This short pin is the second axis of a universal joint at a haptic device's wrist. It passes through a 3.02 mm hole in the flats, 6.8 mm apart, of the joint's other pin, and through a ball bearing on each side with a 3 mm bore, 4 mm width and 4.6 mm inner ring; it must clamp both rings on those flats. A bar passes 12 mm from the joint's centre as the wrist turns, so the pin and whatever holds it must stay inside that radius. It carries up to 85 N, and 20 a year are wanted, removable with hand tools.

The row to be clamped is 4 + 6.8 + 4 = 14.8 mm long. A head at one end and a thin M3 nut at the other squeeze it with the least length. The pin is 19.2 mm overall and reaches 9.8 mm from the centre, so it passes the bar with about 2 mm to spare.

The journal is 3 mm, as the bearings ask. With 85 N shared by two bearings, each acts 2 mm outside the flats: 42.5 × 2 / 2.65 = 32 MPa, which 303 stainless carries easily.

The head is 5.5 mm across and 2 mm thick. A slot 1 mm wide and 0.9 mm deep lets a screwdriver hold it while the nut is turned. Journal, thread and the head's shoulder are turned in one chucking, so the head clamps square; the slot follows on the mill.

The model, in build123d:

```python
"""Cross pin."""

from build123d import *

LEAD_IN = 0.3
BOND = 0.02  # play for retaining compound: a press fit would pinch the small bearings
PIVOT_BEARING = (10, 22, 6, 25, 1.5, 13.8, 19.4)  # F6900ZZ, 19.4 apart: 600 N at full reach, static rating 1270 N
ELBOW_BEARING = (5, 13, 4, 15, 1, 7.6, 11.2)  # F695ZZ, 40 apart: 225 N, static rating 430 N
SWIVEL_BEARING = (8, 12, 3.5, 13.6, 0.8, 9.2, 11)  # MF128ZZ, 58 apart: 150 N, static rating 275 N
JOINT_BEARING = (3, 8, 4, 9.5, 0.9, 4.6, 6.8)  # F693ZZ, at wrists and capstans: 55 N, static rating 180 N
SCISSOR_BEARING = (8, 16, 5, 16, 0, 10.6, 14.2)  # 688ZZ, 25 apart: 360 N, static rating 590 N
PIVOT_SEAT, ELBOW_SEAT, SWIVEL_SEAT, JOINT_SEAT, SCISSOR_SEAT = (size[1] + BOND for size in (PIVOT_BEARING, ELBOW_BEARING, SWIVEL_BEARING, JOINT_BEARING, SCISSOR_BEARING))
CRANK_YOKE = (16, 42, 4, 8.5, 16.5, 16, ELBOW_SEAT)
LINK_YOKE = (11, 42, 4, 12, 19, 13, JOINT_SEAT)
WRIST_FORK = (11, 13, 2.8, 12.5, 20.5, 8, JOINT_SEAT)
ELBOW_SHOULDER, YOKE_SEAT, FORK_SEAT = (size[1] / 2 + rings[4] - rings[2] for size, rings in ((CRANK_YOKE, ELBOW_BEARING), (LINK_YOKE, JOINT_BEARING), (WRIST_FORK, JOINT_BEARING)))  # where a pin meets the inner ring
PIN_END = 6.4
PIN_HEAD_D = 5.5
PIN_HEAD = 2
PIN_SLOT, PIN_SLOT_DEPTH = 1, 0.9  # a driver holds the cross pin while its nut is tightened
DOWN = (Align.CENTER, Align.CENTER, Align.MAX)


def half_section(*points):
    """The half section of a turned piece, from (radius, z) corners."""
    with BuildSketch(Plane.XZ) as section:
        with BuildLine():
            Polyline(*points, close=True)
        make_face()
    return section.sketch


def trunnion(size, body, seat, beyond):
    """Corners of a pin's end from its body outward: shoulder for the inner ring, journal, and threaded end."""
    ring, r, end = size[5] / 2, size[0] / 2, seat + beyond
    return [*[(body / 2, seat - (body / 2 - ring))] * (body > size[5]), (ring, seat), (r, seat), (r, end - r / 5), (r - r / 5, end), (0, end)]


def flipped(corners):
    return [(r, -z) for r, z in reversed(corners)]


def cross_pin_section():
    """The M3 end, the journal, and the head, which bears on the outer bearing's inner ring."""
    r, head, under = JOINT_BEARING[0] / 2, PIN_HEAD_D / 2, FORK_SEAT + JOINT_BEARING[2]
    end = flipped(trunnion(JOINT_BEARING, 0, FORK_SEAT, PIN_END)[-3:])
    return [*end, (r, under), (head, under), (head, under + PIN_HEAD - LEAD_IN), (head - LEAD_IN, under + PIN_HEAD), (0, under + PIN_HEAD)]


with BuildPart() as pin:
    revolve(half_section(*cross_pin_section()), Axis.Z)
    with Locations(pin.faces().sort_by(Axis.Z)[-1].center()):
        Box(2 * PIN_HEAD_D, PIN_SLOT, PIN_SLOT_DEPTH, align=DOWN, mode=Mode.SUBTRACT)

result = pin.part
```
